- A transport robot needs a black sensor panel round its rear end and along part of both flanks; 100 a year.
- Datum: its outer end face, the middle plane, and the metal frame that it stands on.
- Outline: 528 mm wide outside, corners R37. Side panels begin 327.5 mm ahead of the end face.
- Fixing: M3 tabs, 3 mm inside the outline and 17 mm up: at the end 150 mm either side; on each flank 92 and 305 mm from the end. Their bends need 25 x 3 mm of room at the frame.
- Height: a laser scans 62 mm up; a 2 mm lip goes on top.
- Centred 29 mm up: upright sonar pairs 190 mm either side, transducers 25 mm apart in 20 mm holes; a loudspeaker in the middle, screws 38 mm square; two 25 mm panel fittings 70 mm either side.
- Cooling air passes both flanks 257 mm from the end; a 50 mm fan goes on the left, screws 40 mm square.

The band is a strip of constant height with two large bends. It is laser-cut flat, with every hole in it, from 3 mm black ABS, then hot-bent to R37. No mould is needed, and the sheet's own colour saves painting. Since the tabs stand 3 mm inside the outline, the sheet's thickness sets the face.

At 55 mm high with the 2 mm lip on top, it ends 5 mm under the laser's plane. The flanks stop 326.5 mm from the end, just short of the side panels. Notches of 25 x 3 mm in the lower edge clear the tabs' bends, so the band stands flat on the frame.

Each flank has five upright slots, 4 x 30 mm. They pass air but keep fingers out of the fan. The loudspeaker gets nine 4 mm holes, and the panel fittings 25.5 mm holes. Six M3 screws hold the band.

The model, in CadQuery:

```python
"""Rear band. Built at +x, and turned round on the robot, where its -y flank is the left one.
The origin is on the floor in the robot's middle: the outer end face lies at x = 402, and the top of the frame at z = 204."""

import cadquery as cq

SIDES = (-1, 1)  # the two ways along an axis
CLEAR = {3: 3.4, 4: 4.5, 5: 5.5, 6: 6.6, 8: 9}  # clearance holes, ISO 273
HALF_L, HALF_W, CORNER_R = 410, 272, 45
SKIN = 3
SEAM = 1
BAND_SET, BAND_TOP, BAND_SEAMS = 8, 259, (-75, 331)
BAND_SCREW_Z, BAND_MID = 221, 233
BAND_TABS_X, BAND_TABS_Y = (-310, -97, -52, 150, 260), 150
SONAR_Y = 190
SONAR_PITCH = 25
SONAR_HOLE = 20
VENT_X, VENT_PITCH, VENT_W, VENT_H, VENT_COUNT = -145, 9, 4, 30, 5
FAN_PITCH = 40
SPEAKER_PITCH = 38
RELEASE_Y = 70
START_HOLE = 25.5
WALL_T = 3
BEND_R = 3
WAIST_Z = 201
TAB_W = 24
WAIST_TOP = WAIST_Z + WALL_T
BAND_X, BAND_Y = HALF_L - BAND_SET, HALF_W - BAND_SET


def both_sides(*points):
    return [(x, s * y) for x, y in points for s in SIDES]


def plan(inset, z0, z1):
    """The base's outline, set in by inset, from z0 to z1."""
    return (
        cq.Workplane("XY", origin=(0, 0, z0))
        .rect(2 * (HALF_L - inset), 2 * (HALF_W - inset))
        .extrude(z1 - z0)
        .edges("|Z")
        .fillet(CORNER_R - inset)
    )


def wrap(inset, wall, z0, z1, x0, x1):
    """The stretch from x0 to x1 of a wall that runs round the base."""
    stretch = cq.Workplane("XY", origin=(x0, 0, z0)).box(
        x1 - x0, 4 * HALF_W, z1 - z0, centered=(False, True, False)
    )
    return plan(inset, z0, z1).cut(plan(inset + wall, z0, z1)).intersect(stretch)


def tab_notches(points):
    """Room in a band's lower edge for the bends of the waist frame's tabs."""
    return (
        cq.Workplane("XY", origin=(0, 0, WAIST_TOP))
        .pushPoints(points)
        .rect(TAB_W + 1, TAB_W + 1)
        .extrude(BEND_R)
    )


tabs_x = [-x for x in BAND_TABS_X if x < BAND_SEAMS[0]]
screw_z = BAND_SCREW_Z - BAND_MID
end = cq.Workplane("YZ", origin=(BAND_X, 0, BAND_MID))
flank = cq.Workplane("XZ", origin=(-VENT_X, -BAND_Y, BAND_MID))

band = wrap(BAND_SET, SKIN, WAIST_TOP, BAND_TOP, -BAND_SEAMS[0] + SEAM / 2, HALF_L)
band = band.cut(tab_notches(both_sides((BAND_X, BAND_TABS_Y), *[(x, BAND_Y) for x in tabs_x])))

band = (
    band.copyWorkplane(end)
    .rarray(2 * SONAR_Y, SONAR_PITCH, 2, 2)
    .hole(SONAR_HOLE, SKIN)
    .pushPoints([(s * BAND_TABS_Y, screw_z) for s in SIDES])
    .hole(CLEAR[3], SKIN)
    .rarray(SPEAKER_PITCH, SPEAKER_PITCH, 2, 2)
    .hole(CLEAR[3], SKIN)  # speaker
    .rarray(8, 8, 3, 3)
    .hole(4, SKIN)
    .pushPoints([(s * RELEASE_Y, 0) for s in SIDES])
    .hole(START_HOLE, SKIN)  # brake release and charge socket
)

band = (
    band.copyWorkplane(flank)
    .pushPoints([(x + VENT_X, screw_z) for x in tabs_x])
    .hole(CLEAR[3], 2 * BAND_Y)
    .rarray(VENT_PITCH, 1, VENT_COUNT, 1)
    .slot2D(VENT_H, VENT_W, 90)
    .cutBlind(-2 * BAND_Y)
    .rarray(FAN_PITCH, FAN_PITCH, 2, 2)
    .hole(CLEAR[4], SKIN)  # fan
)

result = band
```
